The fixed plate at the end of a holding brake takes the friction disc's push of 76 N on a ring from 20 to 23.8 mm diameter, and must stay flat and resist wear. Three M2 screws at 14 mm radius clamp it on posts at 60°, 180° and 300° from the motor's leads, which pass it in a flat sleeve 6.6 mm wide between 12.8 and 16 mm radius. A square hub, 13.8 mm across its corners, has to go in through its middle, and two M2 cap screws with 3.8 mm heads must go in past the plate at 14 mm radius, at 90° and 270°. All of this sits in a 33.4 mm bore; 12,000 plates are needed a year.

A flat plate in this number is a stamping. C45 strip can be hardened against the lining, and both faces are ground afterwards, because the disc needs a flat partner.

It is 1.8 mm thick and 32.6 mm across, 0.4 mm clear of the housing. The 15 mm bore passes the hub with 0.6 mm to spare all round and ends 2.5 mm inside the friction ring, so the ring is backed over its whole width.

Every other opening is a notch from the rim: 2.3 mm wide for the clamping screws, 4.2 mm for the two cap screws and 7.4 mm for the lead sleeve. The blanking punch cuts them all with the outline, and only the bore is pierced. That avoids slender 2.3 mm punches and thin bridges near the edge. The corners at the rim are rounded to 0.8 mm.

The part in CadQuery (millimetres):

```python
"""Counterplate."""

import math
import cadquery as cq

BRAKE_D = 32.6
LEAD_ANGLE = 115
LEAD_NOTCH_W, LEAD_NOTCH_AT = 7.4, 12.3  # width, and its floor's distance from the axis
BRAKE_PITCH_R = 14
MOUNT_ANGLES = (90, 270)
SPACER_ANGLES = (60, 180, 300)
COUNTER_T = 1.8
COUNTER_BORE = 15
MOUNT_NOTCH = 4.2
SCREW = {2: (0.4, 3.8, 2, 1.5, 2.3), 2.5: (0.45, 4.5, 2.5, 2, 2.8), 3: (0.5, 5.5, 3, 2.5, 3.2), 4: (0.7, 7.4, 2.4, 3.9, 4.3)}


def brake_plate_section(bore, notch, thickness):
    """A round plate with notches at the spacers, over the two mounting screws and round the lead sleeve."""
    plate = cq.Workplane("XY").circle(BRAKE_D / 2).extrude(thickness)
    for angles, width in ((SPACER_ANGLES, notch), (MOUNT_ANGLES, MOUNT_NOTCH)):
        slot = cq.Workplane("XY").center(BRAKE_PITCH_R + 3, 0).slot2D(6 + width, width).extrude(thickness)
        for a in angles:
            plate = plate.cut(slot.rotate((0, 0, 0), (0, 0, 1), LEAD_ANGLE + a))
    lead_notch = (
        cq.Workplane("XY")
        .box(8, LEAD_NOTCH_W, thickness, centered=(True, True, False))
        .edges("|Z")
        .fillet(1.3)
        .translate((LEAD_NOTCH_AT + 4, 0, 0))
        .rotate((0, 0, 0), (0, 0, 1), LEAD_ANGLE)
    )
    plate = plate.cut(lead_notch)

    def on_rim(edge):
        c = edge.Center()
        return abs(math.hypot(c.x, c.y) - BRAKE_D / 2) < 0.01 and abs(c.y) > 0.01

    plate = plate.edges("|Z").filter(on_rim).fillet(0.8)
    return plate.cut(cq.Workplane("XY").circle(bore / 2).extrude(thickness))


result = brake_plate_section(COUNTER_BORE, SCREW[2][4], COUNTER_T)
```
